This table lifts a circuit board off its belts and pinches it under two lips. y runs from the front rail's face, heights from the bed, with the table down. A guided air cylinder carries it on a plate 38 x 90, top at 56, centred at y 300, with M5 threads at y 285 and 315. It lifts 40 with 245 N. It must push the board's front edge up to 164.6, behind a belt that ends at y 3.2 and under a lip that ends at y 5. A loose bar for the rear edge stands on it at height 59, anywhere up to y 607, with legs 77.5 each side and a 14 x 4 notch for screw heads. On the widest board the force splits evenly. A magnetic support, 120 x 24 and 65.6 tall, is set in between by hand. Indoors; yearly need: 600.

The support holds by magnet, so the table is steel: DC01 sheet, 3 mm, laser-cut, countersunk, folded and zinc-plated. It is 151 wide, 2 clear of the bar's legs, and runs back to y 610, so the bar has a footing at every width. Its front is folded up to 164.6 - 40 = 124.6, level with the support, from y 3.6: 0.4 behind the belt and 1.4 under the lip. With the widest board each end takes 123 N, 260 from the cylinder's plate. A flat sheet, with 151 x 3³ / 12 = 340 mm⁴, would sag 123 x 260³ / (3 x 210,000 x 340) = 10 mm. Flanges 25 deep along both sides raise that to about 21,600 mm⁴, and the sag falls to 0.16 mm. The narrowest board, 48 wide, is worse: both its edges lie in front of the cylinder, so all 245 N act there, about 231 from the plate, and the sag is 245 x 231³ / (3 x 210,000 x 21,600) = 0.22 mm. The sheet's own give round the 38 wide plate comes on top of this, and is to be measured on the first table with such a board. The flanges stop 10 short of the front, clear of its bend. Two M5 button heads, 2.75 high, would pass under the bar's notch. The support has no notch: set anywhere from y 268 to 332, where the middle of the widest boards lies, it would ride on the heads and stand 2.75 too high. So the two holes have 90° countersinks, 10.4 wide at the top face, for M5 x 12 countersunk screws with a cross recess, which lie flush. Their heads are 2.7 deep and stay within the 3 mm sheet; those of hexagon socket countersunk screws, 3.1 deep, would reach through it into the plate's threads.

The part in OpenSCAD (millimetres):

```openscad
// Narrow backup table.

$fn = 96;
eps = 0.01;

NARROW = 325;
MODULE_GAP = 5;
FRAME_INSET = 4.5;
CLEARANCE = 5.5;  // M5
SINK_D = 10.4;  // 90 degree countersink at the top face, for an M5 head 2.7 deep
LANE_RANGE = [48, 610];
BELT_Y = [0.2, 3.2];
LIP_Z = 164.6;
LIFT_Y = 300;
LIFT_TOP = 56;
LIFT_STROKE = 40;
BACKUP_T = 3;

function skin_half(size) = (size - MODULE_GAP) / 2;
function frame_half(size) = skin_half(size) - FRAME_INSET;

BACKUP_Y = [BELT_Y[1] + 0.4, LANE_RANGE[1]];
BACKUP_Z = LIP_Z - LIFT_STROKE;
BACKUP_FLANGE = 25;
BEND_R = 2 * BACKUP_T;  // outside radius; the inside radius is BACKUP_T

function lead_x(size) = frame_half(size) - 55;
function backup_half(size) = lead_x(size) - 25;

size = NARROW;

half = backup_half(size);
top = LIFT_TOP + BACKUP_T;
front = BACKUP_Y[0];
back = BACKUP_Y[1];

// Points of a quarter arc that starts at angle a and turns by 90 degrees in direction dir
function quarter(center, r, a, dir = 1) =
    let (n = $fn / 4)
    [for (i = [0:n]) center + r * [cos(a + dir * 90 * i / n), sin(a + dir * 90 * i / n)]];

// Section of the table in (x, z): a channel that opens downwards
module table_section() {
    right = [half - BEND_R, top - BEND_R];
    left = [-half + BEND_R, top - BEND_R];
    polygon(concat(
        [[half, top - BACKUP_FLANGE]],
        quarter(right, BEND_R, 0),
        quarter(left, BEND_R, 90),
        [[-half, top - BACKUP_FLANGE], [-half + BACKUP_T, top - BACKUP_FLANGE]],
        quarter(left, BACKUP_T, 180, -1),
        quarter(right, BACKUP_T, 90, -1),
        [[half - BACKUP_T, top - BACKUP_FLANGE]]
    ));
}

// Section of the front wall in (y, z): an angle whose foot lies in the table's sheet
module wall_section() {
    bend = [front + BEND_R, LIFT_TOP + BEND_R];
    polygon(concat(
        [[front, BACKUP_Z]],
        quarter(bend, BEND_R, 180),
        [[front + 20, LIFT_TOP], [front + 20, top]],
        quarter(bend, BACKUP_T, 270, -1),
        [[front + BACKUP_T, BACKUP_Z]]
    ));
}

difference() {
    union() {
        translate([0, back, 0])
            rotate([90, 0, 0])
                linear_extrude(back - front - 10)
                    table_section();

        translate([-(half - 10), 0, 0])
            rotate([90, 0, 90])
                linear_extrude(2 * (half - 10))
                    wall_section();
    }

    // Clearance holes for the backup bolts, countersunk so that the support stands flat on them
    for (y = [LIFT_Y - 15, LIFT_Y + 15]) {
        translate([0, y, LIFT_TOP - eps])
            cylinder(d = CLEARANCE, h = BACKUP_T + 2 * eps);
        translate([0, y, top - SINK_D / 2])
            cylinder(d1 = 0, d2 = SINK_D + 2 * eps, h = SINK_D / 2 + eps);
    }
}
```
